The front of a small robot's hips needs a cover that a student can take off by hand to reach the hip screws; 300 a year are made. Two upright ribs, 1.6 mm thick and 15.4 mm apart between middles, hold it. Each has a fork 1.9 mm wide that takes the cover from below. Measured along the cover from a datum line, the forks end 6.25 mm up. A sprung barb 0.65 mm high presses forward from behind, with its holding flank starting 1.45 mm below the line. The chest plate hangs in front of the cover's upper end. The hip screws are 20 mm to each side and 22 mm down, and the hip brackets reach 34.2 mm from the middle. It carries no load but knocks.

A cover that snaps on needs an edge for the barbs to catch, and little else. I route it from 1.6 mm FR4, which slides in a 1.9 mm fork without forcing.

Two slots, 1.9 mm wide and 15.4 mm apart, start 1 mm below the datum line. The top edge is 6 mm above it, so a bridge 7 mm high remains over each slot. Pushed up, the bridge presses the barb back until it springs into the slot beneath. Between barb and fork end there are 7.7 mm. The slots end round, so the barb's edges, 0.8 mm from its middle, meet the bridge 0.44 mm lower, where it is 7.44 mm high. That leaves it 0.26 mm of room.

The upper end is narrow, 24 mm, where it goes behind the chest. Below, the plate widens to 74.4 mm and so covers the brackets at 34.2 mm with 3 mm to spare on each side. It reaches 33 mm down, past the hip screws. Two round notches mark the lower edge.

The part in CadQuery (millimetres):

```python
"""Waist plate."""

import cadquery as cq

T = 1.6                     # FR4, all plates
PLAY = 0.3                  # in slots and windows: the sheet strays by 0.16, a routed edge by 0.1
SLOT = T + PLAY
ROUTER_R = 0.6              # corners of a routed outline
RIB_X = 7.7
WAIST_TOP, WAIST_BRIDGE = 6.0, 7.0                  # behind the chest
WAIST = [(12, WAIST_TOP), (14, 0), (27, 0), (37.2, -9), (37.2, -25.3), (12, -33)]
WAIST_SLOT, WAIST_NOTCH, WAIST_NOTCH_D = 9.6, (13.3, -32.3), 4.0


def both_halves(half):
    """The corners of an outline that is symmetric about x = 0."""
    return half + [(-x, y) for x, y in reversed(half)]


def outline(corners):
    """A polygon plate with every corner rounded as the router leaves it."""
    return cq.Workplane("XY").polyline(corners).close().extrude(T).edges("|Z").fillet(ROUTER_R)


slot_top = WAIST_TOP - WAIST_BRIDGE
slot_y = (slot_top - WAIST_SLOT) / 2

slots = (
    cq.Workplane("XY")
    .pushPoints([(-RIB_X, slot_y), (RIB_X, slot_y)])
    .slot2D(slot_top + WAIST_SLOT, SLOT, 90)
    .extrude(T)
)
notches = (
    cq.Workplane("XY")
    .pushPoints([(-WAIST_NOTCH[0], WAIST_NOTCH[1]), WAIST_NOTCH])
    .circle(WAIST_NOTCH_D / 2)
    .extrude(T)
)

result = outline(both_halves(WAIST)).cut(slots).cut(notches)
```
